- Outer magnetic ring of a small servo motor's stator, closing the flux between twelve wound teeth.
- Teeth: one star-shaped stack, 26 mm long, of 52 sheets of 0.5 mm. Each ring sheet meets one star sheet. Teeth are 4.2 mm wide, every 30°, and end at radius 25.92.
- Bobbins on the teeth have flat backs at radius 25.15, square to each tooth.
- Outside: an aluminium frame with a 56.00 mm bore, heated to 180 °C for assembly. It must still grip when both run 55 K warmer than the shop.
- Peak torque to pass to the frame: 1.78 N m. The rotor's magnet has 8 poles and puts about 1.35 T into the teeth. Flux alternates at up to 333 Hz.
- The sheets must hold together as a stack before assembly.
- 1,040,000 sheets a year.

Alternating flux calls for thin electrical steel, and a million sheets a year for a progressive die. M400-50A at 0.5 mm matches the star sheet for sheet.

The inside has twelve flats at radius 25.2, just clear of the bobbins. Each has a socket 4.24 mm wide and 0.7 mm deep. The tooth's end is pressed 0.02 mm into the socket's floor, which keeps the magnetic joint closed, and the sides take the torque. A tooth's flux splits both ways, but not always evenly: with 12 teeth and 8 poles the ring carries up to 1/√3 = 0.58 of a tooth's peak. To run no denser than the teeth it would need 0.58 x 4.2 = 2.4 mm; it has 2.0 mm at its thinnest. There the teeth's 1.35 T becomes about 1.35 x 2.4/2.0 = 1.6 T, which is near saturation, though M400-50A still carries it.

The outside is 56.09 mm. Of that 0.09 mm of fit, 11e-6 x 56 x 55 = 0.03 mm is lost when warm. At 180 °C the frame opens by about 0.2 mm, so the stack drops in.

Six half-sheared pegs, 1.22 mm in 1.20 mm pits, lock each sheet to the next. On all 52 sheets they would also lock each stack to the next one in the die. So the back sheet of each 52 has six 1.20 mm through holes in place of its pegs and pits. They grip the pegs of the sheet before it, which reach 0.25 mm into its 0.5 mm, and nothing stands out behind. The die pierces them through at one stroke in 52, for 20,000 back sheets a year. The program builds this sheet as `back_sheet`, and the other 51 as `result`.

CAD program (FreeCAD, mm):

```python
"""Yoke lamination."""

import math
import FreeCAD as App
import Part
from FreeCAD import Vector

STATOR_D = 56
SHEET_T = 0.5
TEETH = 12
TOOTH_W = 4.2
YOKE_R = 25.2
SHEET_CORNER_R = 0.3
SHRINK_FIT = 0.09
SOCKET_DEPTH = 0.7
SOCKET_PLAY = 0.04
LOCKS, LOCK_R, LOCK_D, LOCK_RISE, LOCK_FIT = 6, 27, 1.2, 0.25, 0.02  # half-sheared pegs lock each sheet to the next


def tan(a):
    return math.tan(math.radians(a))


def polar(r, a):
    return r * math.cos(math.radians(a)), r * math.sin(math.radians(a))


def ring_of(r, count):
    return [polar(r, 360 * k / count) for k in range(count)]


YOKE_LOCKS = ring_of(LOCK_R, LOCKS)


def rounded(points):
    """A flat outline (x, y); the third number rounds that corner."""
    corners = [Vector(x, y, 0) for x, y, _ in points]
    arcs = []
    for i, (x, y, radius) in enumerate(points):
        p = corners[i]
        u = (corners[i - 1] - p).normalize()
        v = (corners[(i + 1) % len(corners)] - p).normalize()
        half = u.getAngle(v) / 2
        setback = radius / math.tan(half)
        middle = p + (u + v).normalize() * (radius / math.sin(half) - radius)
        arcs.append((p + u * setback, middle, p + v * setback))
    edges = []
    for i, (start, middle, end) in enumerate(arcs):
        edges.append(Part.Arc(start, middle, end).toShape())
        edges.append(Part.LineSegment(end, arcs[(i + 1) % len(arcs)][0]).toShape())
    return Part.Face(Part.Wire(edges))


def turned(points, count):
    """The points of one pitch, repeated round the axis."""
    return [(*polar(math.hypot(p[0], p[1]), math.degrees(math.atan2(p[1], p[0])) + 360 * k / count), *p[2:]) for k in range(count) for p in points]


HALF_PITCH = 180 / TEETH
TOOTH_END_R = YOKE_R + SOCKET_DEPTH


def yoke_opening():
    """A flat behind each bobbin, with a socket for the tooth's end."""
    y, r = (TOOTH_W + SOCKET_PLAY) / 2, SHEET_CORNER_R
    return turned([(YOKE_R, -y, r), (TOOTH_END_R, -y, r), (TOOTH_END_R, y, r), (YOKE_R, y, r), (YOKE_R, YOKE_R * tan(HALF_PITCH), 0.8)], TEETH)


def interlocked(sheet, locks):
    """A sheet with a peg on its back and a pit in its front at each of those places."""
    pegs = [Part.makeCylinder((LOCK_D + LOCK_FIT) / 2, LOCK_RISE, Vector(x, y, SHEET_T)) for x, y in locks]
    pits = [Part.makeCylinder(LOCK_D / 2, LOCK_RISE, Vector(x, y, 0)) for x, y in locks]
    return sheet.multiFuse(pegs).cut(Part.makeCompound(pits)).removeSplitter()


ring = Part.makeCylinder((STATOR_D + SHRINK_FIT) / 2, SHEET_T)
ring = ring.cut(rounded(yoke_opening()).extrude(Vector(0, 0, SHEET_T)))

result = interlocked(ring, YOKE_LOCKS)  # 51 of the 52 sheets
Part.show(result)
```
